A control box lies under the deck hatches of an indoor cart, where oil and water can drip through the seams. Its cover must shed them and come off for service by one person. The box has a flat flange all round its top, 768 x 528 mm outside and 2 mm thick, with six M5 threads at 0 and ±300 mm lengthways and ±255 across, from the middle. Cable entries on the long walls reach up to 23 mm below the flange's top face. The cover carries nothing but itself. Sixty a year are wanted.

Drips call for an overhang rather than a gasket, so the lid is a shallow tray turned upside down. Water runs off the rim and falls clear of the joint. This makes the box drip-proof, not watertight.

The lid is 780 x 540 mm outside, in 2 mm DC01, which leaves 4 mm round the flange, so it drops on without aiming. The rim makes it 18 mm deep overall and hangs 16 mm below the flange's top face, 7 mm above the cable entries. It also stiffens a wide, thin sheet that would otherwise drum and sag.

The blank is laser-cut with its six 5.5 mm holes, and four folds close the corners. That suits sixty a year, with no tool of its own. The rim's free edges are broken, since hands lift the lid by them, and paint keeps rust off.

The part in CadQuery (millimetres):

```python
"""Box lid, drawn upside down: the outer face of its top is at z = 0, and the rim points up."""

import cadquery as cq

SIDES = (1, -1)
BOX = (720, 480, 200)
BOX_T = 2
BOX_LIP = 24
LID_SCREWS = [(x, s * (BOX[1] / 2 + 15)) for x in (-300, 0, 300) for s in SIDES]
CLEARANCE = {4: 4.5, 5: 5.5, 6: 6.6, 8: 9, 10: 11, 12: 13.5, 16: 17.5, 20: 22}  # ISO 273


def channel(plane, across, along, height, thickness):
    """A sheet folded up on two sides, its walls running on towards the corners above the bends."""
    bend = 2 * thickness
    outer = across / 2
    inner = outer - thickness
    flat = outer - bend
    section = (
        cq.Workplane(plane)
        .moveTo(-outer, height)
        .lineTo(-outer, bend)
        .tangentArcPoint((-flat, 0), relative=False)
        .lineTo(flat, 0)
        .tangentArcPoint((outer, bend), relative=False)
        .lineTo(outer, height)
        .lineTo(inner, height)
        .lineTo(inner, bend)
        .tangentArcPoint((flat, thickness), relative=False)
        .lineTo(-flat, thickness)
        .tangentArcPoint((-inner, bend), relative=False)
        .lineTo(-inner, height)
        .close()
    )
    walls = (
        cq.Workplane(plane)
        .pushPoints([(s * (outer - thickness / 2), (bend + height) / 2) for s in SIDES])
        .rect(thickness, height - bend)
        .extrude(along / 2 - thickness - 0.3, both=True)
    )
    return section.extrude(along / 2 - bend, both=True).union(walls)


def pan(length, width, height, thickness):
    """A sheet folded up on four sides, with closed corners."""
    return channel("XZ", length, width, height, thickness).union(
        channel("YZ", width, length, height, thickness)
    )


LID = (BOX[0] + 2 * BOX_LIP + 12, BOX[1] + 2 * BOX_LIP + 12, 18)

result = (
    pan(*LID, BOX_T)
    .faces("<Z")
    .workplane(origin=(0, 0, 0))
    .pushPoints(LID_SCREWS)
    .hole(CLEARANCE[5])
)
```
